We need the front closure for a pressure hull that goes to 100 m in the sea, so 1.0 MPa from outside. The datum is the seam plane where it meets the hull tube, on the tube's axis. The tube is 300 mm outside and 288 inside, and a centring ring of 287.8 mm reaches 4 mm forward past the seam into your part.

In the middle sits the camera's port, a round boss with a 99.8 mm shank. Its shoulder is 103.8 mm across, and the shoulder's rear face lies 96 mm ahead of the seam. The sea pushes the boss backward. Nothing of yours may stand ahead of the port's front face, 100 mm from the seam, or it comes into the picture. Both joints are permanent and watertight. The vehicle needs one, and we build ten a year.

A flat disc of 6 mm would see about 1.24 × (147/6)² = 740 MPa, so the front must be domed. A hemisphere would be 150 mm deep and put metal far ahead of the port. I take a shallower head: a crown of 200 mm radius running tangentially into a knuckle of 85 mm. Once bored, its foremost edge lies about 98 mm ahead of the seam.

At 6 mm thick the crown carries 1.0 × 200 / 12 = 17 MPa. Even at a fifth of the ideal 1.21E(t/R)², it would buckle only near 15 MPa. It yields sooner: 5052 softened by welding has a yield strength of at least 65 MPa, which the crown reaches at 65 × 12 / 200 = 3.9 MPa outside, still nearly four times the sea's pressure. The wall matches the tube's at the seam.

It is spun from 5052-H32, which forms and welds well, over one mandrel; ten a year would not pay for press tools. Then it is bored 100 mm for the shank, with a 104 mm seat at 96 mm. The sea presses the boss's shoulder onto that seat instead of hanging it on the weld.

CAD program (FreeCAD, mm):

```python
"""Nose dome. A torispherical head, z aft from its seam."""

from math import asin, cos, pi, sin

import FreeCAD as App
import Part
from FreeCAD import Vector

HULL_D = 300
HULL_R = HULL_D / 2
HULL_WALL = 6
CROWN_R, KNUCKLE_R = 200, 85
CROWN_ANGLE = asin((HULL_R - KNUCKLE_R) / (CROWN_R - KNUCKLE_R))
CROWN_CENTRE = (CROWN_R - KNUCKLE_R) * cos(CROWN_ANGLE)  # behind the nose seam
PORT_D, PORT_FRONT = 104, -100
PORT_SHANK = 100
PORT_SHOULDER = 4


def head(inset):
    """The solid head, its skin set in by inset."""
    crown, knuckle = CROWN_R - inset, KNUCKLE_R - inset

    def on_crown(angle):
        return Vector(crown * sin(angle), 0, CROWN_CENTRE - crown * cos(angle))

    nose, blend = on_crown(0), on_crown(CROWN_ANGLE)
    rim = Vector(HULL_R - inset, 0, 0)
    middle = (CROWN_ANGLE + pi / 2) / 2
    on_knuckle = Vector(
        HULL_R - KNUCKLE_R + knuckle * sin(middle), 0, -knuckle * cos(middle)
    )
    section = Part.Wire([
        Part.Arc(nose, on_crown(CROWN_ANGLE / 2), blend).toShape(),
        Part.Arc(blend, on_knuckle, rim).toShape(),
        Part.makeLine(rim, Vector(0, 0, 0)),
        Part.makeLine(Vector(0, 0, 0), nose),
    ])
    return Part.Face(section).revolve(Vector(0, 0, 0), Vector(0, 0, 1), 360)


dome = head(0).cut(head(HULL_WALL))
dome = dome.cut(Part.makeCylinder(PORT_SHANK / 2, CROWN_R, Vector(0, 0, -CROWN_R)))
dome = dome.cut(
    Part.makeCylinder(
        PORT_D / 2, PORT_FRONT + PORT_SHOULDER + CROWN_R, Vector(0, 0, -CROWN_R)
    )
)

result = dome
Part.show(result)
```
